The right lower leg of an exoskeleton needs an outer cover over its knee drive, electronics and length lock. It closes against a flat inner cover, whose outer face and the joint axis are the datum. The drive is 114 mm across up to 23 mm, then narrower, and a separate 97 mm cap with a 2 mm rim closes the top 77 mm up. Below it, a guide leaves the cover 232 mm down, 46 mm wide up to 15 mm, then 44 mm wide up to 34.5 mm, with boards and leads reaching 53 mm up. A lock button slides 3 mm forward over the cover, 37.6 mm up, on a stem 16 × 4 mm, 42 mm behind and 119 mm down. A 7 mm cable, whose plug inside the cover is 12.7 mm across the corners, enters from behind, 62 mm down and 43 mm up, in a bush that snaps into a 14 mm hole in a 2.5 mm panel. The inner cover takes 2.9 mm tapping screws at 84 and 207 mm down in front, 26 and 25.6 mm from the axis, and at 92 and 207 mm down behind, 41 and 25.6 mm from it. It meets knocks and clothing, indoors; 100 a year.

At 100 a year a printed cover makes sense, and sintered PA12 allows undercuts that a simple mould wouldn't. I use 2 mm walls. The drum is 122 mm across, 2 mm clear of the drive, and the shaft below has a crowned face of 110 mm radius, which stiffens the thin wall.

A fin behind houses the lock. Its face stays 0.6 mm under the button, and a 10 × 19 mm slot lets the stem swing. The cable's entry is a local boss with a 14 mm hole through 2.5 mm, then 15.6 mm behind, so that the bush snaps in.

The cover is open toward the leg and lifts straight off once its screws, the lock button and the cable's bush are out. The cable slides through its hole as the cover is lifted; it is then unplugged inside, and its 12.7 mm plug drawn out through the 14 mm hole. Four bosses with 2.3 mm pilot holes take the tapping screws from the inner side, so no screw shows outside. The rear one at 207 mm down reaches 31 mm behind the axis, from the inner cover to 33 mm up, so that it merges into the fin's lower wall. If it reached only 28.4 mm, it would miss that wall by about 0.5 mm and hang from its top alone, by a neck about 3.4 mm thick and 7 mm wide, which some 17 N sideways at its foot brings to sintered PA12's 45 MPa. The drum's top has a 2 mm deep seat for the cap. The surface is smoothed and painted.

The model, in CadQuery:

```python
"""Shank cover right.

Drawn as the left one: X to the rear, Y up the leg, Z outward along the joint axis. The last line mirrors it, so that X then runs forward.
The inner cover's outer face, from which the brief's heights count, lies at Z = 11.
"""

import math
import cadquery as cq

TAIL_Z = 11
GUIDE_W = 44
GUIDE_TOP = 45.5
LEVER_Z = 26
BUTTON_X = 42
STEM_Y = -119
MOUTH_W = 46
DRUM_R = 61
DRUM_TOP = 90
CAP_R = 48.5
CAP_RIM = 2
WALL = 2
COVER_END = -232
COVER_TOP = 70
CROWN_R = 110
SHOULDER_R = 8
FIN_TOP, FIN_EDGE_R = 48, 4
FIN_BOSS_X = 31  # the lower rear boss reaches this far, into the fin's lower wall
SHANK_FIN = [(20, -62), (20, -220), (47, -198), (47, -82)]
FIN_CORNER_R = 8
COVER_SCREWS = [(-25.6, -207), (25.6, -207), (-26, -84), (41, -92)]
RELIEF_D = 14
RELIEF_L = 7
RELIEF_PANEL = 2.5
KNEE_ENTRY = (33.5, -62, 54)


def block(x0, x1, y0, y1, z0, z1):
    return cq.Workplane(origin=(x0, y0, z0)).box(x1 - x0, y1 - y0, z1 - z0, centered=False)


def turn(profile, shoulder):
    """Revolves a profile of (radius, z) about Z and rounds its upper outer edge."""
    body = cq.Workplane("XZ").polyline(profile).close().revolve(360, (0, 0, 0), (0, 1, 0))
    return body.edges("%CIRCLE").edges(">>Z[-2]").fillet(shoulder)


COVER_STATIONS = range(-40, COVER_END - 1, -12)


def cover_half_width(y):
    return 28.5 + (y - COVER_END) / 95 + 7 * max(0, (y + 76) / 36) ** 2


def cover_section(y, inset, floor):
    """The crowned section of a link cover, in (x, z)."""
    half, top = cover_half_width(y) - inset, COVER_TOP - 10 * max(0, (-172 - y) / 60) ** 2 - inset
    crown, r = CROWN_R - inset, SHOULDER_R - inset
    lean = math.asin((half - r) / (crown - r))
    level = top - crown + (crown - r) * math.cos(lean)
    a, b, c = [
        (half - r + r * math.sin(t), level + r * math.cos(t))
        for t in (math.pi / 2, (math.pi / 2 + lean) / 2, lean)
    ]
    d, e, f = [(-x, z) for x, z in (c, b, a)]
    return (
        cq.Workplane("XZ", origin=(0, y, 0))
        .moveTo(half, floor)
        .lineTo(*a)
        .threePointArc(b, c)
        .threePointArc((0, top), d)
        .threePointArc(e, f)
        .lineTo(-half, floor)
        .close()
        .val()
    )


def cover_form(inset):
    """Drum, shaft and fin in one solid, smaller all round by inset."""
    fin = cq.Workplane(origin=(0, 0, 3 - inset)).polyline(SHANK_FIN).close()
    if inset:
        fin = fin.offset2D(-inset)
    fin = (
        fin.extrude(FIN_TOP - 3)
        .edges("|Z and >X")
        .fillet(FIN_CORNER_R - inset)
        .faces(">Z")
        .edges("not <X")
        .fillet(FIN_EDGE_R - inset)
    )
    shaft = cq.Solid.makeLoft([cover_section(y, inset, -inset) for y in COVER_STATIONS])
    form = fin.union(cq.Workplane(obj=shaft))
    if inset:
        form = form.cut(block(-40, 40, COVER_END - 1, COVER_END + inset, -5, COVER_TOP))
        drum = turn(
            [(0, -6), (DRUM_R - inset, -6), (DRUM_R - inset, DRUM_TOP - 5.5), (CAP_R + 2, DRUM_TOP - 4), (0, DRUM_TOP - 4)],
            3,
        )
    else:
        drum = turn([(0, -4), (DRUM_R, -4), (DRUM_R, DRUM_TOP - 3), (CAP_R + 1.5, DRUM_TOP), (0, DRUM_TOP)], 5)
    return form.union(drum)


def make_shank_cover_left():
    cover = cover_form(0).cut(cover_form(WALL))
    cover = cover.cut(block(-80, 80, COVER_END - 10, 80, -20, TAIL_Z))

    cover = cover.cut(cq.Workplane(origin=(0, 0, DRUM_TOP)).circle(CAP_R + 0.2).extrude(-CAP_RIM))
    cover = cover.cut(cq.Workplane(origin=(0, 0, DRUM_TOP)).circle(CAP_R - 4).extrude(-6))

    for x, y in COVER_SCREWS:
        reach = 2.8 if abs(x) < 30 else 4.5
        x0, x1 = sorted((x - math.copysign(3.1, x), x + math.copysign(reach, x)))
        top = FIN_TOP + 1 if abs(x) < 30 else TAIL_Z + 12
        cover = cover.union(block(x0, x1, y - 3.5, y + 3.5, TAIL_Z, top).edges("|Z").fillet(1))
        if 0 < x < 30:  # this boss stands in the fin's hollow, and is widened into its lower wall
            cover = cover.union(
                block(x - 3.1, FIN_BOSS_X, y - 3.5, y + 3.5, TAIL_Z, FIN_TOP - FIN_EDGE_R).edges("|Z").fillet(1)
            )
    cover = cover.cut(cq.Workplane(origin=(0, 0, TAIL_Z)).pushPoints(COVER_SCREWS).circle(2.3 / 2).extrude(10))

    cover = cover.cut(block(-GUIDE_W / 2 - 0.6, GUIDE_W / 2 + 0.6, COVER_END - 1, COVER_END + 3, 0, GUIDE_TOP + 0.4))
    cover = cover.cut(block(-MOUTH_W / 2 - 0.6, MOUTH_W / 2 + 0.6, COVER_END - 1, COVER_END + 3, 0, LEVER_Z + 0.4))
    # the lock button's stem swings here
    cover = cover.cut(
        block(BUTTON_X - 7, BUTTON_X + 3, STEM_Y - 9, STEM_Y + 10, FIN_TOP - 6, FIN_TOP + 1).edges("|Z").fillet(1)
    )

    x, y, z = KNEE_ENTRY
    inner = (x - RELIEF_PANEL, y, z)
    return (
        cover.union(cq.Workplane("YZ", origin=KNEE_ENTRY).circle(RELIEF_D / 2 + 2.2).extrude(-(RELIEF_L + 1)))
        .cut(cq.Workplane("YZ", origin=KNEE_ENTRY).circle(RELIEF_D / 2).extrude(-RELIEF_PANEL))
        .cut(cq.Workplane("YZ", origin=inner).circle((RELIEF_D + 1.6) / 2).extrude(-(RELIEF_L + 1 - RELIEF_PANEL)))
    )


part = make_shank_cover_left()

result = part.mirror("YZ")
```
